On the back of a robot's steel mast, a flat face 30 mm wide, two motor drivers and a circuit board must be held where a fitter can reach them through a hatch behind. Measured from a point on the mast's centre line, each 220 g driver is 61 by 96 mm with M4 screws at x = ±42, z = ±54, and the 140 by 84 mm board above them has M3 screws at x = ±65, z = 71 and 145 and needs 8 mm of air between it and whatever carries it; the hatch opening spans x = ±93 and z = −80 to 160. The robot rolls over door strips indoors, and 200 are built a year.

The load is only about half a kilogram, so this is a flat 2 mm mild steel plate, laser-cut and welded to the mast before coating. It has no bends.

Its outline is two joined rectangles: 124 by 128 mm behind the drivers and 148 by 94 mm behind the board. Both lie inside the hatch opening, so every screw faces the fitter.

Two millimetres are too thin for a good M4 thread, and nobody can hold a nut behind the plate. The drivers' holes are therefore 5.4 mm, for pressed-in nuts. The nuts sit at x = ±42, well clear of the mast's edges at ±15. Four 4.2 mm holes take pressed-in standoffs that give the board its air: they are 10 mm long, of which 2 mm sit in the plate and 8 mm stand out.

Two windows, 34 by 54 mm, beside the mast take out about 56 g where nothing is fixed.

CAD program (CadQuery, mm):

```python
"""Driver panel. On the mast's back, behind the hatch: the drivers below, the main board above.
Drawn lying flat: y is the brief's z, and the face at z = 0 lies on the mast."""

import cadquery as cq

CLINCH_M4 = (5.4, 7.9, 2)
STANDOFF_D = 4.2
MAST = 30
DRIVER_PANEL = (124, 128)
DRIVER_PANEL_T = 2
BOARD_PANEL = (148, 94)
PANEL_WINDOW = (34, 54)
MAIN_SCREWS = (130, 74)
MAIN_RISE = 108
UNITS = {"Motor driver": ((61, 96, 28), 108, [(-42, 0, DRIVER_PANEL_T), (42, 0, DRIVER_PANEL_T)])}  # on the driver panel


def corners(w, h):
    return [(x * w / 2, y * h / 2) for x in (-1, 1) for y in (-1, 1)]


def both_sides(x, y):
    return [(x, y), (-x, y)]


def unit_screws(kind):
    _, pitch, spots = UNITS[kind]
    return [(x, y + k * pitch / 2) for x, y, _ in spots for k in (-1, 1)]


def rounded_plate(size, r, spots):
    """Plates of the panel's thickness with rounded corners, centred at spots."""
    return (
        cq.Workplane("XY")
        .pushPoints(spots)
        .rect(*size)
        .extrude(DRIVER_PANEL_T)
        .edges("|Z")
        .fillet(r)
    )


MAIN_POSTS = [(x, y + MAIN_RISE) for x, y in corners(*MAIN_SCREWS)]

panel = (
    rounded_plate(DRIVER_PANEL, 10, [(0, 0)])
    .union(rounded_plate(BOARD_PANEL, 8, [(0, MAIN_RISE)]))
    .cut(rounded_plate(PANEL_WINDOW, 8, both_sides((MAST + BOARD_PANEL[0]) / 4, MAIN_RISE)))
)
panel = (
    cq.Workplane("XY")
    .add(panel)
    .pushPoints(unit_screws("Motor driver"))
    .circle(CLINCH_M4[0] / 2)
    .cutThruAll()
    .pushPoints(MAIN_POSTS)
    .circle(STANDOFF_D / 2)
    .cutThruAll()
)

result = panel
```
